- Closes the back of a servo motor, carries its rear bearing and encoder, and seats two cable connectors.
- Datum: joint with the housing, on the axis; minus is into the motor.
- Housing: 86 mm square, its corners cut back to 29.1 mm from the middle planes to clear the motor's mounting bolts; 79 H7 bore, M3 threads at (±25.6, ±39.5), a 2.5 mm pin at (39.5, -25.6).
- Bearing: 12 x 32 x 10, from -52 to -42 mm, floating, 266 N. A spring behind it works at 2.0 to 2.6 mm height. The outer ring must not creep.
- Encoder: 40 mm across, front at -30; its spring mount takes M3 screws at (±28.5, 0), on a face at -37.
- Earth lug: M4 at (0, -27), same face, bare metal.
- Two stator sockets, 7 x 16 and 7 x 8 mm, centred at radius 25.6, at 60 and 120 degrees, reach -34.9.
- Connectors: 17 mm square, at x = ±12.5, 44 mm above the axis, 13.5 mm behind the joint; M2 screws at 12.4 mm pitch; leads pass below.
- Cover: joint at +24, M3 at (±38.6, ±15.5).
- 10,000 a year; drips and dust.

So many seats in one piece call for a die casting, here A380, with the fits machined. A deep well runs from the cover to a floor at -37 mm. The floor is 3 mm thick, with the bearing hub in front of it, so encoder and plugs are reached from behind while the bearing stays put.

The bearing slides in a 32 mm seat. A 33 mm groove, 3 mm wide, keeps the spring and lets it follow the bearing. A second groove takes an O-ring that grips the outer ring against creep.

Two windows leave 0.75 mm round the sockets. The floor is turned flat to 67.2 mm diameter for the encoder's mount and the lug, and bosses under it give the screws 10 mm of thread. The connector platform is milled at 44 mm, with an 8.5 mm lead hole under each connector. A grooved spigot seals the housing joint, and a 76 mm bore takes the cover.

CAD program (CadQuery, mm):

```python
"""Rear shield, drawn from its joint with the housing: z runs to the rear, y is up.

HOUSING_END, FLOOR_Z, REAR_BEARING_Z and SWIVEL_Z count from the motor's mounting face, 141 mm in front of that joint.
"""

from math import atan2, degrees, hypot, radians, sqrt, tan
import cadquery as cq

FRAME = 86
HALF = FRAME / 2
PORT_A, PORT_B = 39.5, 25.6  # the screws' distances from the two middle planes
STOCK, DRAFT, CORE_DRAFT, CAST_R, SMALL_CAST_R = 0.5, 1.5, 3, 0.8, 0.5  # machining stock, draft outside and inside, corner radii
HOUSING_END, RELIEF, CORNER_R = 141, 29.1, 3  # the relieved corners clear an ISO 7089 M6 washer under each mounting bolt
REGISTER_D = 79
SPIGOT_D, SPIGOT_L = REGISTER_D - 0.02, 6  # the middle of 79 g6, in registers of H7: they hold the shaft square to the mounting face
GLAND_DEPTH = 1.12
GLAND_W = 2
GLAND_Z = 2
DOWEL_SLIP = 2.9
REAR_DOWEL = (PORT_A, -PORT_B)
FRONT_SCREWS = [(i * a, j * b) for a, b in ((PORT_A, PORT_B), (PORT_B, PORT_A)) for i, j in ((1, 1), (-1, 1), (-1, -1), (1, -1))]
REAR_SCREWS = FRONT_SCREWS[4:]
SCREW_HOLE = 3.4
REAR_FLANGE_T, REAR_L = 3.5, 24
SLOPE_FRONT, SLOPE_REAR = 60, 58.5  # x + y on the sloping faces, before rear_corners takes 0.5 off
LOBE_FRONT, LOBE_REAR, LOBE_R = 21.5, 19, 2
PLATFORM_Y, PLATFORM_HALF = 44, 22
WELL_D, WELL_FLOOR, FLOOR_T, FLOOR_HOLE = 76, -37, 3, 25
REAR_OD = 32
REAR_W = 10
REAR_HUB_D = 39
REAR_HUB_END = -53
SPRING_H = 2
SPRING_GROOVE_D, SPRING_GROOVE_W, CREEP_GROOVE_D = 33, 3, 34.5  # grooves in the rear seat: one keeps the wave spring and lets it follow the bearing, one has an O-ring against creep
FLOOR_FACE_D, WINDOW_PLAY = 67.2, 0.75  # the turned part of the floor, and the room round the stator's sockets
TETHER_SCREWS, EARTH_AT, BOSS_D, BOSS_END = [(28.5, 0), (-28.5, 0)], (0, -27), 8.2, -47
COVER_SCREWS = [(i * 38.6, j * 15.5) for i, j in ((1, 1), (-1, 1), (-1, -1), (1, -1))]
COVER_PILOT_L = 5
COVER_THREAD = 8.5
FLOOR_Z = HOUSING_END + WELL_FLOOR
REAR_BEARING_Z = FLOOR_Z - FLOOR_T - SPRING_H - REAR_W
SWIVEL_X, SWIVEL_Z, WIRE_HOLE = 12.5, 154.5, 8.5
WIRE_HOLE_DEPTH = 13
BASE_THREAD = 3.7
BASE_W = 17
BASE_PITCH = 12.4
TEETH = 12
SOCKET_X = 25.6
SOCKET_T = 7
SOCKETS = {"Phase": (2, 16), "Switch": (4, 8)}  # tooth, width
TAP_DRILL = {2: 1.6, 3: 2.5, 4: 3.3, 5: 4.2}


def lean(height, angle=DRAFT):
    return height * tan(radians(angle))


def outline(corners):
    """A face through corners (u, v), or (u, v, radius) where one is rounded."""
    points = [c[:2] for c in corners]
    sketch = cq.Sketch().polygon([*points, points[0]])
    for u, v, radius in (c for c in corners if len(c) > 2):
        sketch = sketch.vertices(cq.selectors.NearestToPointSelector((u, v, 0))).fillet(radius).reset()
    return sketch


def turned(corners):
    """A solid turned about the z axis, from corners (radius, z) of half its section."""
    return cq.Workplane("XZ").placeSketch(outline(corners)).revolve(360, (0, 0, 0), (0, 1, 0))


def ring(bore, outside, z0, z1):
    return turned([(bore / 2, z0), (outside / 2, z0), (outside / 2, z1), (bore / 2, z1)])


def both_sides(right):
    """Corners of the right half, and their mirror images."""
    return right + [(-c[0], *c[1:]) for c in reversed(right)]


def all_quarters(quarter):
    return both_sides([(c[0], -c[1], *c[2:]) for c in reversed(quarter)] + quarter)


def tapped_hole(thread, length, extra=2):
    """What a drill, and a tap after it, take out from z = 0 toward -z."""
    r, depth = TAP_DRILL[thread] / 2, length + extra
    return turned([(0, 0), (thread / 2, 0), (thread / 2, -length), (r, -length), (r, -depth), (0, -depth - lean(r, 20))])


def lobe_corners():
    return [(HALF, RELIEF, CORNER_R), (RELIEF, RELIEF, CORNER_R), (RELIEF, HALF, CORNER_R)]


def spigot_edge(d, joint, way, length=SPIGOT_L):
    """Corners (radius, z) of a spigot from its root to its tip, with the O-ring groove and the lead-in."""
    r, root = d / 2, d / 2 - GLAND_DEPTH
    steps = [(r, 0), (r, GLAND_Z), (root, GLAND_Z), (root, GLAND_Z + GLAND_W), (r, GLAND_Z + GLAND_W), (r, length - 0.5), (r - 0.5, length)]
    return [(radius, joint + way * z) for radius, z in steps]


def rear_corners(z):
    """The rear casting's outline at z: side lobes, sloping faces, and the connector platform."""
    t, back = (z - REAR_FLANGE_T) / (REAR_L - REAR_FLANGE_T), lean(z - REAR_FLANGE_T, 2)
    slope, lobe = SLOPE_FRONT + t * (SLOPE_REAR - SLOPE_FRONT) - 0.5, LOBE_FRONT + t * (LOBE_REAR - LOBE_FRONT)
    side, top = HALF - 0.3 - back, PLATFORM_HALF + 0.4 - back
    quarter = [(side, lobe, LOBE_R), (slope - lobe, lobe, 1), (top, slope - top, 1)]
    lower = [(c[0], -c[1], c[2]) for c in reversed(quarter)]
    return both_sides([(slope - side, -side, 3), *lower[1:], *quarter, (top, PLATFORM_Y + STOCK)])


def boss(x, y):
    """A tapered boss at (x, y), with the rib that ties it to the hub."""
    distance, start = hypot(x, y), WELL_FLOOR - FLOOR_T + 1
    wires = []
    for z, inset in ((start, 0), (BOSS_END, lean(start - BOSS_END, 2))):
        r, half, root = BOSS_D / 2 - inset, 3.5 / 2 - inset, REAR_HUB_D / 2 - 1.5 + inset
        neck = distance - sqrt(r**2 - half**2)
        wires.append(
            cq.Workplane("XY", origin=(0, 0, z))
            .moveTo(root, -half)
            .lineTo(neck, -half)
            .threePointArc((distance + r, 0), (neck, half))
            .lineTo(root, half)
            .close()
            .val()
        )
    return cq.Workplane(obj=cq.Solid.makeLoft(wires)).rotate((0, 0, 0), (0, 0, 1), degrees(atan2(y, x)))


def at_boss_root(edge):
    """Whether an edge is where a boss or its rib meets the floor or the hub."""
    x, y, z = edge.Center().toTuple()
    underside = WELL_FLOOR - FLOOR_T
    reach = 33 if z > underside - 0.1 else REAR_HUB_D / 2 + 1.5
    return BOSS_END + 1 < z < underside + 0.1 and REAR_HUB_D / 2 < hypot(x, y) < reach


def rear_casting():
    joint, end, mouth = -STOCK, REAR_L + STOCK, WELL_D / 2 - STOCK
    step_r, cup_r, underside, floor = mouth - lean(end - 2, 1.3), SPIGOT_D / 2 - 3.4, WELL_FLOOR - FLOOR_T, WELL_FLOOR + STOCK
    # flange with the housing's lobes, and the body behind it
    shield = (
        cq.Workplane("XY", origin=(0, 0, REAR_FLANGE_T))
        .placeSketch(outline(all_quarters(lobe_corners())))
        .extrude(joint - REAR_FLANGE_T, taper=DRAFT)
    )
    ends = [outline(rear_corners(z)).moved(cq.Location((0, 0, z))) for z in (REAR_FLANGE_T, end)]
    shield = shield.union(cq.Workplane("XY").placeSketch(*ends).loft(ruled=True))
    # spigot, cup and bearing hub
    shield = shield.union(turned([
        (0, 0), (SPIGOT_D / 2 + 2, 0), (SPIGOT_D / 2 + 2, joint), (SPIGOT_D / 2 + STOCK + 0.15, joint, CAST_R), (SPIGOT_D / 2 + STOCK, -SPIGOT_L), (SPIGOT_D / 2 - 0.9, -SPIGOT_L),
        (SPIGOT_D / 2 - 0.9 - lean(-SPIGOT_L - underside, 1.2), underside, 3), (REAR_HUB_D / 2 + 0.4, underside, 1), (REAR_HUB_D / 2, REAR_HUB_END, CAST_R), (0, REAR_HUB_END)]))
    # bosses for the tether and the earth lug, each tied to the hub
    for at in (*TETHER_SCREWS, EARTH_AT):
        shield = shield.union(boss(*at))
    shield = shield.edges().filter(at_boss_root).fillet(SMALL_CAST_R)
    # encoder well, cored bearing seat and a window for each of the stator's sockets
    shield = shield.cut(turned([
        (0, end), (mouth, end), (step_r, 2, 2), (cup_r, -1, 2), (cup_r - lean(-1 - floor, 1.6), floor, 1.5), (FLOOR_HOLE / 2 - 0.4, floor), (FLOOR_HOLE / 2 - 0.6, underside - STOCK),
        (REAR_OD / 2 - 0.9, underside - STOCK, CAST_R), (REAR_OD / 2 - 0.3, REAR_HUB_END), (0, REAR_HUB_END)]))
    for tooth, width in SOCKETS.values():
        window = (
            cq.Workplane("XY", origin=(SOCKET_X, 0, underside))
            .placeSketch(cq.Sketch().rect(SOCKET_T + 2 * WINDOW_PLAY, width + 2 * WINDOW_PLAY).vertices().fillet(1.2))
            .extrude(floor - underside, taper=-CORE_DRAFT)
        )
        shield = shield.cut(window.rotate((0, 0, 0), (0, 0, 1), tooth * 360 / TEETH))
    # a slide cores the platform: a lead for each wire hole, and pockets that the connectors cover
    seat = platform(STOCK)
    leads = seat.rarray(2 * SWIVEL_X, 1, 2, 1).circle(WIRE_HOLE / 2 - 0.3).extrude(-5.5, taper=2)
    pockets = platform(STOCK).rarray(2 * SWIVEL_X, BASE_W - 2.3, 2, 2).slot2D(7, 2.2).extrude(-5.5, taper=2)
    for cores in (leads, pockets):
        shield = shield.cut(cores.faces("<Y").edges().fillet(SMALL_CAST_R))
    return shield


def platform(stock=0.0):
    """The connectors' seat on the rear shield: x as the shield's, z out of the metal."""
    return cq.Workplane(cq.Plane(origin=(0, PLATFORM_Y + stock, SWIVEL_Z - HOUSING_END), xDir=(1, 0, 0), normal=(0, 1, 0)))


def rear_seat():
    """Corners (radius, z) of the floating bearing's seat."""
    seat, underside = REAR_OD / 2 + 0.01, WELL_FLOOR - FLOOR_T
    return [(seat + 0.5, REAR_HUB_END), (seat, REAR_HUB_END + 0.5), (seat, underside), (FLOOR_HOLE / 2, underside), (FLOOR_HOLE / 2, WELL_FLOOR)]


def seat_grooves():
    """Diameter, from and to of the grooves in that seat: for the wave spring, and for the O-ring round the bearing."""
    underside, middle = WELL_FLOOR - FLOOR_T, REAR_BEARING_Z + REAR_W / 2 - HOUSING_END
    return [(SPRING_GROOVE_D, underside - SPRING_GROOVE_W, underside), (CREEP_GROOVE_D, middle - GLAND_W / 2, middle + GLAND_W / 2)]


def well_mouth():
    """Corners (radius, z) of the bore that takes the cover."""
    r, land = WELL_D / 2, REAR_L - COVER_PILOT_L - 0.5
    return [(r + 0.4, REAR_L), (r, REAR_L - 1), (r, land), (r - 1, land - 1)]


far = FRAME
shield = rear_casting()
# joint face, spigot and bearing seat
shield = shield.cut(turned([(far, 0), *spigot_edge(SPIGOT_D, 0, -1), (far, -SPIGOT_L)]))
shield = shield.cut(turned([(0, REAR_HUB_END), *rear_seat(), (0, WELL_FLOOR)]))
for d, z0, z1 in seat_grooves():
    shield = shield.cut(ring(REAR_OD, d, z0, z1))
# turned floor under the tether and the earth lug, and face and bore for the cover
shield = shield.cut(turned([(0, WELL_FLOOR), (FLOOR_FACE_D / 2, WELL_FLOOR, 0.4), (FLOOR_FACE_D / 2, WELL_FLOOR + 2), (0, WELL_FLOOR + 2)]))
shield = shield.cut(turned([(0, REAR_L + 1), (far, REAR_L + 1), (far, REAR_L), *well_mouth(), (0, well_mouth()[-1][1])]))
shield = shield.cut(cq.Workplane("XY").pushPoints(REAR_SCREWS).circle(SCREW_HOLE / 2).extrude(far, both=True))
shield = shield.cut(cq.Workplane("XY").pushPoints([REAR_DOWEL]).circle(DOWEL_SLIP / 2).extrude(far, both=True))
cover_hole = tapped_hole(3, COVER_THREAD)
for x, y in COVER_SCREWS:
    shield = shield.cut(cover_hole.translate((x, y, REAR_L)))
for thread, places in ((3, TETHER_SCREWS), (4, [EARTH_AT])):
    shield = shield.cut(cq.Workplane("XY", origin=(0, 0, BOSS_END)).pushPoints(places).circle(thread / 2).extrude(WELL_FLOOR - BOSS_END))
# connector platform
shield = shield.cut(platform().rect(FRAME, FRAME).extrude(2))
shield = shield.cut(platform().rarray(2 * SWIVEL_X, 1, 2, 1).circle(WIRE_HOLE / 2).extrude(-WIRE_HOLE_DEPTH))
base_hole = tapped_hole(2, BASE_THREAD, 1).rotate((0, 0, 0), (1, 0, 0), -90)
for x in (-SWIVEL_X, SWIVEL_X):
    for i, j in ((1, 1), (-1, 1), (-1, -1), (1, -1)):
        shield = shield.cut(base_hole.translate((x + i * BASE_PITCH / 2, PLATFORM_Y, SWIVEL_Z - HOUSING_END + j * BASE_PITCH / 2)))

result = shield
```
